- Job: a cross wall that ties the two side plates of a small tracked robot together and holds the batteries fore and aft.
- Side plates: inner faces 192 mm apart. Each has two 5.5 mm holes on the wall's mid-plane, 57 and 103 mm below the hull's top edge, which is the datum.
- Top edge: it carries a 7 mm wide lid gasket and, 1 mm beside it, 4 mm of deck edge.
- Batteries: an 8 mm rubber frame presses on one face, from 87 to 95 mm below the datum. Two batteries of 8.6 kg at 5 g give 840 N, spread over the width.
- Cables: battery leads cross 9 to 15 mm below the datum, 28 to 62 mm from the centre. Looms up to 8 mm thick lie on the floor, 148 mm below the datum.
- The same wall serves at both ends of the battery bay.
- Dry inside the hull. 100 a year.

The top edge fixes the thickness: 7 + 1 + 4 = 12 mm. That is also enough for M5 threads, 13 mm deep, in both ends.

I mill it from aluminium 6061 plate. The wall stops 111 mm below the datum, which leaves 37 mm over the floor for the looms. Two windows of 56 × 27 mm pass the battery leads, and a 4 mm strip above them carries the gasket. The windows are symmetrical, so one piece serves both ends.

The lowest 28 mm stay at full thickness, because the battery frame presses there. As a beam, 840 N × 192 mm / 8 over 672 mm³ gives 30 MPa. Above that band a pocket leaves a 3 mm skin to save weight. It ends 20 mm from each side, clear of the 15.4 mm deep tap drillings. All window and pocket corners have an 8.5 mm radius for a stout cutter.

The model, in build123d:

```python
"""Bulkhead, drawn lying flat: x runs across the hull from its centre, y up from the ground. The datum, the hull's top edge, is at y = 235."""

from math import atan2, degrees, dist
from build123d import *

PITCH = {3: 0.5, 4: 0.7, 5: 0.8, 6: 1, 8: 1.25, 10: 1.5, 12: 1.75, 16: 2}
CORNER = 8.5  # inside corners of milled pockets
HULL_IN = 96
HULL_TOP = 235
BULKHEAD_T = 12
BULKHEAD_FOOT = 124
BULKHEAD_SCREWS = (132, 178)
BULKHEAD_WINDOW = (20, 204, 76, 231)
FRAME_Z = 140
SKIN = 3


def heading(a, b):
    return degrees(atan2(b[1] - a[1], b[0] - a[0]))


def outline(points, outer=0, inner=0):
    """A polygon with its outside and inside corners rounded."""
    if sum(a[0] * b[1] - a[1] * b[0] for a, b in zip(points, points[1:] + points[:1])) < 0:
        points = points[::-1]
    turns = [(heading(b, c) - heading(a, b)) % 360 for a, b, c in zip(points[-1:] + points, points, points[1:] + points[:1])]
    with BuildSketch() as sketch:
        Polygon(*points, align=None)
        for radius, convex in ((outer, True), (inner, False)):
            rounded = [p for p, turn in zip(points, turns) if (turn < 180) == convex]
            if radius and rounded:
                fillet([v for v in sketch.vertices() if any(dist((v.X, v.Y), p) < 1e-4 for p in rounded)], radius)
    return sketch.sketch


def corners(x0, y0, x1, y1):
    return [(x0, y0), (x1, y0), (x1, y1), (x0, y1)]


def rect(x0, y0, x1, y1, radius=0):
    return outline(corners(x0, y0, x1, y1), radius)


def discs(d, spots=((0, 0),)):
    with BuildSketch() as sketch:
        with Locations(*spots):
            Circle(d / 2)
    return sketch.sketch


def level(axis, at):
    """The sketch plane across an axis: (y, z) across x, (x, z) across y, (x, y) across z, or parallel to a given plane."""
    return axis.offset(at) if isinstance(axis, Plane) else {"x": Plane.YZ.offset(at), "y": Plane.XZ.offset(-at), "z": Plane.XY.offset(at)}[axis]


def pad(sketch, start, end, axis="z", mode=Mode.ADD):
    run = level(axis, end).origin - level(axis, start).origin
    faces = [face.moved(level(axis, start).location) for one in (sketch if isinstance(sketch, list) else [sketch]) for face in one.faces()]
    extrude(faces, amount=run.length, dir=run.normalized(), mode=mode)


def pocket(sketch, start, end, axis="z"):
    pad(sketch, start, end, axis, Mode.SUBTRACT)


def holes(d, spots, start, end, axis="z"):
    pocket(discs(d, spots), start, end, axis)


def tapped(size, spots, start, end, axis="z"):
    """Blind threads, with the tap drill three pitches deeper."""
    holes(size, spots, start, end, axis)
    holes(size - PITCH[size], spots, end, end + 3 * PITCH[size] * (1 if end > start else -1), axis)


y0, z0, y1, z1 = BULKHEAD_WINDOW
with BuildPart() as part:
    pad(rect(-HULL_IN, BULKHEAD_FOOT, HULL_IN, HULL_TOP), -BULKHEAD_T / 2, BULKHEAD_T / 2)
    pocket([rect(s * y0, z0, s * y1, z1, CORNER) for s in (-1, 1)], -BULKHEAD_T / 2, BULKHEAD_T / 2)
    pocket(rect(-76, FRAME_Z + 12, 76, 194, CORNER), SKIN - BULKHEAD_T / 2, BULKHEAD_T / 2)
    for s in (-1, 1):
        tapped(5, [(z, 0) for z in BULKHEAD_SCREWS], s * HULL_IN, s * (HULL_IN - 13), "x")

result = part.part
```
